- Keeps spray out under the plastic outlet of a servo motor's signal cable.
- Datum: the centre of the wire hole in the metal seat, with x along the cable, which arrives from −x.
- The outlet's foot covers x = −8.5 to 12.8 and is 14 mm wide, with 4 mm corners at the far end. Hard stops hold it 1 mm above the metal.
- A plastic bush lies flush in the wire hole, with an 8.2 mm bore and an 11 mm rim. Nothing else holds it down, and a 5 × 3 mm plug must pass through it.
- A 3.8 mm brass sleeve stands on the metal at x = 8.2.
- The cable's rubber grommet has a foot 8.9 mm wide that reaches the metal and ends at x = −6.9. No gap may remain round it.
- Near 95 °C. 20,000 a year.

Two small screws and a plastic cap can't press hard, so the seal has to be soft. Closed-cell EPDM foam closes under little force and doesn't soak up water. A 1.5 mm sheet in the 1 mm gap is squeezed by a third.

The outline follows the outlet's foot. At the cable's end a notch 8.7 mm wide runs in to x = −7. It is 0.1 mm tight against the grommet's foot on all three sides, so foam and rubber close on each other.

The wire hole matches the bush's bore at 8.2 mm. The plug passes, and the foam overlaps the bush's rim by 1.4 mm and holds it down. A 4.2 mm hole clears the sleeve. The narrowest strip, between the two holes, is 2 mm.

The shape is flat with plain holes, so a steel-rule die cuts it from sheet in one stroke.

The part in CadQuery (millimetres):

```python
"""Feedback gasket."""

import cadquery as cq

STOP_PLAY = 0.4
BUSH_BORE = 8.2
OUTLET_WALL = 1.5
MOUTH_R = 4.1
GROMMET_SQUEEZE = 0.2
FEEDBACK_FRONT = -8.5
FEEDBACK_BACK = 12.8
FEEDBACK_W = 14
FEEDBACK_SCREWS = [(8.2, 0), (-8.2, -9.6)]
FOAM_T = 1.5
SLEEVE_D = 3.8

LEAN = 0.15


def grommet_notch(front):
    """The gasket closes round the grommet's foot."""
    half = MOUTH_R + LEAN + GROMMET_SQUEEZE / 2
    return cq.Workplane("XY", origin=(front, 0, 0)).box(
        OUTLET_WALL, 2 * half, FOAM_T, centered=(False, True, False)
    )


screw_hole = cq.Workplane("XY").pushPoints(FEEDBACK_SCREWS[:1]).circle((SLEEVE_D + STOP_PLAY) / 2).extrude(FOAM_T)
bush_hole = cq.Workplane("XY").circle(BUSH_BORE / 2).extrude(FOAM_T)

result = (
    cq.Workplane("XY", origin=(FEEDBACK_FRONT, 0, 0))
    .box(FEEDBACK_BACK - FEEDBACK_FRONT, FEEDBACK_W, FOAM_T, centered=(False, True, False))
    .edges("|Z and <X")
    .fillet(0.8)
    .edges("|Z and >X")
    .fillet(4)
    .cut(grommet_notch(FEEDBACK_FRONT))
    .cut(screw_hole)
    .cut(bush_hole)
)
```
